Four of an ROV's eight thrusters need a propeller that turns clockwise seen from the outlet, 600 a year. It sits on a 7.5 mm shaft between a 10 mm washer on the outlet side, which is the datum, and screw heads 21 mm upstream; a 3 × 16 mm cross pin, 17 mm upstream, drives it. The duct's bore narrows from 116.8 mm at the pin to 112 mm at 10 mm downstream of the washer; three ribs along its wall stand in to 55.2 mm from the axis beside the blades. At 3,300 rpm the propeller must turn 0.73 N m into 80 N of thrust, in fresh and salt water with grit in it.

At 600 a year a twisted blade is best moulded, and glass-filled nylon neither corrodes nor needs finishing. Seen along the axis the five blades never overlap, with about 5 mm between them at the hub, so two mould halves part without slides.

The diameter is 108 mm, which leaves about 3 mm to the duct's wall and 1.2 mm to its ribs. Tip pitch is about 66 mm: at 55 turns a second the blades advance 3.6 m/s. Each blade carries 16 N, roughly 22 mm from the hub. Its root is 19 mm wide and 2.9 mm thick, with a modulus of about 14 mm³, so it sees some 25 MPa.

The 34 mm hub is cored between its rim and a 16 mm boss, to avoid a thick lump that would sink. A slot across the boss, open upstream, drops over the pin. The shaft bore has draft and is tightest at the washer.

The model, in CadQuery:

```python
"""Right propeller. z points upstream; the washer's face lies at z = -15."""

import cadquery as cq

PROP_R, BLADES, PROP_BACK, PROP_FRONT, PIN_Z = 54, 5, -15, 4, 2
PROP_SEAT_D = 7.5


def turn(outer, inner=None):
    """Solid turned about z; the profiles are (d, z) with z rising."""
    inner = inner or [(0, outer[0][1]), (0, outer[-1][1])]
    points = [(d / 2, z) for d, z in [*outer, *reversed(inner)]]
    return cq.Workplane("XZ").polyline(points).close().revolve(360, (0, 0, 0), (0, 1, 0))


BLADE_Z = -5.5
BLADE_ROWS = [(12, 7, 5, 3.6), (56, 17, 3.2, 1.7)]  # radius, half chord across and along the axis, thickness: 66 mm pitch at the tip
HUB_D, PIN_D, PIN_L = 34, 3, 16


def blade_section(row):
    x, across_, along, thick = row
    at = lambda share, lift: (across_ * share, BLADE_Z + along * share + lift)
    return (
        cq.Workplane("YZ", origin=(x, 0, 0))
        .moveTo(*at(-1, -0.4))
        .bezier([at(-1, -0.4), at(0, 0.4 - thick), at(1, -0.4)])
        .lineTo(*at(1, 0.4))
        .bezier([at(1, 0.4), at(0, thick - 0.4), at(-1, 0.4)])
        .close()
        .val()
    )


def propeller():
    back = cq.Workplane("XY", origin=(0, 0, PROP_BACK))
    outline = [(HUB_D / 2 - 2.5, -24), (46, -24), (46, -17.5), (PROP_R + 1, -8.5), (PROP_R + 1, 8.5), (46, 17.5), (46, 24), (HUB_D / 2 - 2.5, 24)]
    blade = (
        cq.Workplane(obj=cq.Solid.makeLoft([blade_section(row) for row in BLADE_ROWS], True))
        .intersect(back.polyline(outline).close().extrude(PROP_FRONT - PROP_BACK))
        .intersect(back.circle(PROP_R).extrude(PROP_FRONT - PROP_BACK))  # the tip follows the duct
    )
    prop = turn([(HUB_D - 3, PROP_BACK), (HUB_D - 0.2, PROP_BACK + 2), (HUB_D, BLADE_Z), (HUB_D - 0.2, PROP_FRONT)])
    for k in range(BLADES):
        prop = prop.union(blade.rotate((0, 0, 0), (0, 0, 1), k * 360 / BLADES))
    return hollow_hub(prop)


def hollow_hub(prop):
    """Coring, shaft bore and the slot for the drive pin."""
    coring = turn([(HUB_D - 6.6, PROP_BACK + 3), (HUB_D - 5.4, PROP_FRONT + 1)], [(16.4, PROP_BACK + 3), (15.8, PROP_FRONT + 1)])
    bore = turn([(PROP_SEAT_D + 0.1, PROP_BACK - 1), (PROP_SEAT_D + 0.6, PROP_FRONT + 1)])
    slot = (
        cq.Workplane("XY", origin=(0, 0, PIN_Z - PIN_D / 2))
        .rect(PIN_L + 2, PIN_D + 0.15)
        .extrude(PIN_D + 1, taper=-1)
    )
    return prop.cut(coring).cut(bore).cut(slot)


result = propeller()
```
